Please design the side plate that holds a hip drive in a walking robot's pelvis; 60 a year. Datum: the hip axis, x forward, y up.

The drive lies against the plate's inner face. It has nine M4 threads on a 92 mm circle, one straight down, and a 63.7 mm pilot 1.5 mm high. A link of 41 x 36 mm section turns with the output, in the middle of the plate.

At the top the plate enters a saddle's pocket, 89 mm long with 7 mm corners, its mouth at y = 53 and its roof at y = 72. Three M4 screws come from outside at y = 62, x = −26, 0 and 26, and need threads in the plate. At the bottom, M5 screws at (±42, −50) hold bars that run to the opposite plate.

Loads at a hard footfall: 160 N vertical, 17 N m tilting the drive sideways, and 22 N m about the hip axis.

All interfaces lie in one plane, so a flat plate does the job: 6061, laser-cut, with the screw holes drilled and the threads tapped in a jig.

I make it 6 mm thick, which gives the M4 saddle screws one and a half diameters of thread. The lower bars only lead to the opposite plate, which hangs from the same saddle, so with one foot down I don't count on them and let this plate's tab take the whole tilting load. Across the three threads, which leave 60 mm of its width, it sees 17,000 / 360 = 47 MPa, where 6061-T6 yields at about 240. Prying on the pocket's mouth, 9 mm below the saddle screws, it pulls each of the three with 17 / 0.009 / 3 = 630 N, which an M4 holds with ease.

The 64 mm bore centres the drive on its pilot and clears the link's corners, which sweep a 27.3 mm radius, by 4.7 mm. Six of the nine drive screws are enough: 22 N m puts 80 N on each.

The tab's 72 mm width keeps it out of the pocket's corner radii. The outline widens to 108 mm round the drive and ends in rounded ears at the bars.

CAD program (OpenSCAD, mm):

```openscad
// Pelvis plate. x runs fore and aft, y up.

$fn = 96;

CLEAR_4 = 4.5;
CLEAR_5 = 5.5;
eps = 0.01;

function polar(r, angle) = [r * cos(angle), r * sin(angle)];
function bolt_circle(d, angles) = [for (a = angles) polar(d / 2, a)];

PILOT_D = 64;
MOUNT_PCD = 92;
MOUNT_ANGLES = [0:40:320];
MOUNT_USED = bolt_circle(MOUNT_PCD, [for (a = MOUNT_ANGLES) if (a % 120 != 0) a]);
PELVIS_T = 6;
PELVIS_R = 54;
TIE_BAR_D = 10;
TIE_BAR_Y = 42;
TIE_BAR_Z = -50;
SADDLE_Z = 53;
SADDLE_TOP = 77;
SADDLE_ROOF = 5;
TAB_W = 72;
SADDLE_SCREWS_Y = [-26, 0, 26];
SADDLE_SCREWS_Z = 62;
PELVIS_MOUNTS = [for (p = MOUNT_USED) [p.y, -p.x]];
PELVIS_TIES = [[-TIE_BAR_Y, TIE_BAR_Z], [TIE_BAR_Y, TIE_BAR_Z]];
PELVIS_TABS = [for (y = SADDLE_SCREWS_Y) [y, SADDLE_SCREWS_Z]];

ear = TIE_BAR_D / 2 + 3;
top = SADDLE_TOP - SADDLE_ROOF;

// Right-hand corners from the foot up: x, y, fillet radius
half = [
    [TIE_BAR_Y + ear, TIE_BAR_Z - ear, ear],
    [PELVIS_R, -PELVIS_R / 3, ear],
    [PELVIS_R, PELVIS_R / 3, ear],
    [TAB_W / 2, SADDLE_Z - 1, ear],
    [TAB_W / 2, top, 2]
];
corners = concat(half, [for (i = [len(half) - 1:-1:0]) [-half[i].x, half[i].y, half[i].z]]);

function xy(p) = [p.x, p.y];
function unit(v) = v / norm(v);

// Arc of radius r that rounds corner p between its neighbours a and b
function fillet_arc(a, p, b, r, steps = 24) =
    let (
        u = unit(a - p),
        v = unit(b - p),
        h = acos(u * v) / 2,
        c = p + unit(u + v) * r / sin(h),
        s = p + u * r / tan(h) - c,
        start = atan2(s.y, s.x),
        turn = sign(cross(p - a, b - p)) * (180 - 2 * h)
    )
    [for (i = [0:steps]) c + polar(r, start + turn * i / steps)];

module outline() {
    n = len(corners);
    polygon([
        for (i = [0:n - 1])
            for (q = fillet_arc(xy(corners[(i + n - 1) % n]), xy(corners[i]),
                                xy(corners[(i + 1) % n]), corners[i].z)) q
    ]);
}

module holes(points, d) {
    for (p = points)
        translate([p.x, p.y, -eps])
            cylinder(d = d, h = PELVIS_T + 2 * eps);
}

difference() {
    linear_extrude(PELVIS_T) outline();
    holes([[0, 0]], PILOT_D);
    holes(PELVIS_MOUNTS, CLEAR_4);
    holes(PELVIS_TIES, CLEAR_5);
    holes(PELVIS_TABS, 4);
}
```
